What people see of a toy robot's wheel is mostly its cap, which also steadies the wheel on its centre. The datum is a ledge in the wheel's rim, z outward. The ledge spans radius 27.4 to 29.85 mm, and a wall at its outer edge rises to z = 1.1. A plastic journal of 6.4 mm on the wheel's axis ends at z = 2.5; the wheel turns on it whenever an overload clutch slips. The hub behind offers three posts that end at z = -5, at radius 23 mm and 30, 150 and 270 degrees, each with a 2.5 mm hole, reached from the wheel's inner side, for a 2.3 x 8 mm tapping screw whose head bears at z = -6.5. Between the posts the hub has six spokes, 1.2 mm thick, which rise to z = -4 at 0, 60, 120 degrees and so on. The cap must hold the rim down on its tyre and stand a 90 N pull. No fixings or mould marks may show. Output: 200,000 a year.

Since nothing may show, the screws come from behind. Three posts of 4.6 mm reach back to the hub's posts and take tapping screws in cored pilots; 90 N is then 30 N a screw. The cap's edge meets the ledge just as the posts meet the hub's, so a plain edge would trap the rim but not surely clamp it: an error of 0.1 mm in the mouldings could leave the rim that much loose. So the edge has three pointed pips underneath, 0.2 mm high and in line with the posts, which the screws crush as the posts come home. With that error, 0.1 mm of each pip still bears on the ledge. A pip is 0.5 mm across at its root, or 0.2 mm²; even at three times ABS's yield of 40 MPa it takes only 24 N to flatten, far less than a screw draws.

The cap is moulded ABS from a cavity with a fine matt texture, 59.4 mm across, with a wall of about 1.5 mm. Its face has a raised ring and a shallow dome inside it, sunk 1 mm at the dome's edge. A dome hides slight warping that a flat disc would show. It does not hide the posts: at their roots their walls are 1.5 mm thick, as thick as the face, where about 0.9 mm is the most that leaves no sink mark on a polished surface. So each post has a groove round its root, 0.5 mm deep and 0.9 mm wide, and a pilot that runs on to about 1.0 mm under the face. The largest ball that fits into the root is then 1.7 mm instead of 2.0 mm, close to the 1.6 mm that a wall of 0.9 mm would give, and the matt texture hides the faint mark that may be left. The texture stops at the round of the cap's edge: the wall below has no draft and would scuff, and the rim hides it.

The grooves leave 1.0 mm of face round the posts. Were the face so thin all over, it would fold round a post at 2π × 40 MPa × (1.0 mm)² / 4 = 63 N, twice the 30 N that a post takes.

On the axis a short sleeve with a 6.5 mm bore runs on the last 2.5 mm of the journal. With 0.1 mm of play it keeps the wheel from wobbling, and a 0.4 mm chamfer guides it on.

A gate on the face or the edge would leave a mark. So a fourth pin, 1.6 mm thick at radius 23 mm, stands on the back, and the plastic enters through it. The pin is solid and 1.75 mm thick at its root, well over 0.9 mm, so it too can leave a faint mark on the face opposite, which the matt texture has to hide.

CAD program (CadQuery, mm):

```python
"""Wheel cap."""

import math
import cadquery as cq

RIB_DRAFT = 0.6
PLAY = 0.1
PILOT_D = 1.8
BOSS_D = 4.6
PILOT_DEPTH = 9
WHEEL_THICK = 12.8
CAP_R = 29.7
CAP_RING_R = 19.6
CAP_SEAT = 8.7
CAP_EDGE = 10
WHEEL_WALL = 1.5
WHEEL_SCREW_R = 23
WHEEL_POST = 3.7
CAP_GATE_D = 1.6
CAP_PIP = 0.2
ROOT_GROOVE = (6.6, 0.5)  # diameter and depth
CLUTCH_D = 6.4
CLUTCH_LEVELS = (3.1, 7.1, 11.2)


def slope(angle):
    return math.tan(math.radians(angle))


def polar(radius, angle, about=(0, 0)):
    return about[0] + radius * math.cos(math.radians(angle)), about[1] + radius * math.sin(math.radians(angle))


def peg(at, diameter, tip, root, draft=RIB_DRAFT):
    """A round peg, boss or core pin along z, which has that diameter at its tip and is wider at its root."""
    length, radius = abs(root - tip), diameter / 2
    return cq.Solid.makeCone(radius, radius + length * slope(draft), length, cq.Vector(*at, tip), cq.Vector(0, 0, root - tip))


def pilot(at, floor, mouth):
    """The cored hole for a tapping screw, along z; it has the pilot size half way down the screw."""
    depth = abs(mouth - floor)
    return peg(at, PILOT_D - (2 * depth - min(depth, PILOT_DEPTH)) * slope(RIB_DRAFT), floor, mouth)


WHEEL_SCREWS = [polar(WHEEL_SCREW_R, angle) for angle in (30, 150, 270)]
CAP_GATE_AT = polar(WHEEL_SCREW_R, 90)
CAP_PIPS = [polar(CAP_R - 0.8, angle) for angle in (30, 150, 270)]

top, edge, sunk = WHEEL_THICK - CAP_SEAT, CAP_EDGE - CAP_SEAT, 1
inside, bore, mouth = top - WHEEL_WALL, (CLUTCH_D + PLAY) / 2, CLUTCH_LEVELS[2] - CAP_SEAT - 2.5

outline = (
    cq.Workplane("XZ")
    .moveTo(0, top)
    .radiusArc((CAP_RING_R - 1.1, top - sunk), 170)
    .lineTo(CAP_RING_R, top)
    .radiusArc((CAP_R, edge), 21)
    .lineTo(CAP_R, 0)
    .lineTo(CAP_R - 1.6, 0)
    .lineTo(CAP_R - 1.6, 0.5)
    .radiusArc((CAP_RING_R + 0.8, inside), -21)
    .lineTo(CAP_RING_R - 0.6, inside - sunk)
    .lineTo(bore + 1, inside)
    .lineTo(bore + 1, mouth)
    .lineTo(bore + 0.4, mouth)
    .lineTo(bore, mouth + 0.4)  # with the outer bearing on the clutch
    .lineTo(bore, inside)
    .lineTo(0, inside)
    .close()
)
profile = cq.Face.makeFromWires(outline.val())
corners = [
    v for v in profile.Vertices()
    if v.X > bore + 2 and v.Z > edge - 0.01 and (v.Z > top - sunk - 0.01 or v.X > CAP_R - 0.01)
]
profile = profile.fillet2D(0.6, corners)
part = cq.Workplane("XZ").add(profile).revolve(360, (0, 0, 0), (0, 1, 0))  # the face is matt, down to the round of its edge

# the groove round a post's root follows the back of the face, and keeps sink marks off its front
deep = ROOT_GROOVE[1]
groove = (
    cq.Workplane("XZ")
    .moveTo(CAP_R - 1.6, 0.5 + deep)
    .radiusArc((CAP_RING_R + 0.8, inside + deep), -21)
    .lineTo(CAP_RING_R - 0.6, inside - sunk + deep)
    .lineTo(CAP_RING_R - 0.6, 0)
    .lineTo(CAP_R - 1.6, 0)
    .close()
    .revolve(360, (0, 0, 0), (0, 1, 0))
)
for at in WHEEL_SCREWS:
    part = part.cut(groove.intersect(cq.Workplane(obj=peg(at, ROOT_GROOVE[0], top, -1))))

foot = WHEEL_POST - CAP_SEAT
for at in WHEEL_SCREWS:
    part = part.union(cq.Workplane(obj=peg(at, BOSS_D, foot, top - 0.97)))  # they end within the sloping 1.0 of face that the grooves leave
for at in CAP_PIPS:
    part = part.union(cq.Workplane(obj=peg(at, 0.1, -CAP_PIP, CAP_PIP, 45)))  # crushed on the rim's ledge; drawn whole
part = part.union(cq.Workplane(obj=peg(CAP_GATE_AT, CAP_GATE_D, foot, top - 1.4)))  # the melt enters by this pin, whose tip stands free between the hub's spokes
for at in WHEEL_SCREWS:
    part = part.cut(cq.Workplane(obj=pilot(at, top - 1.5, foot)))

result = part
```
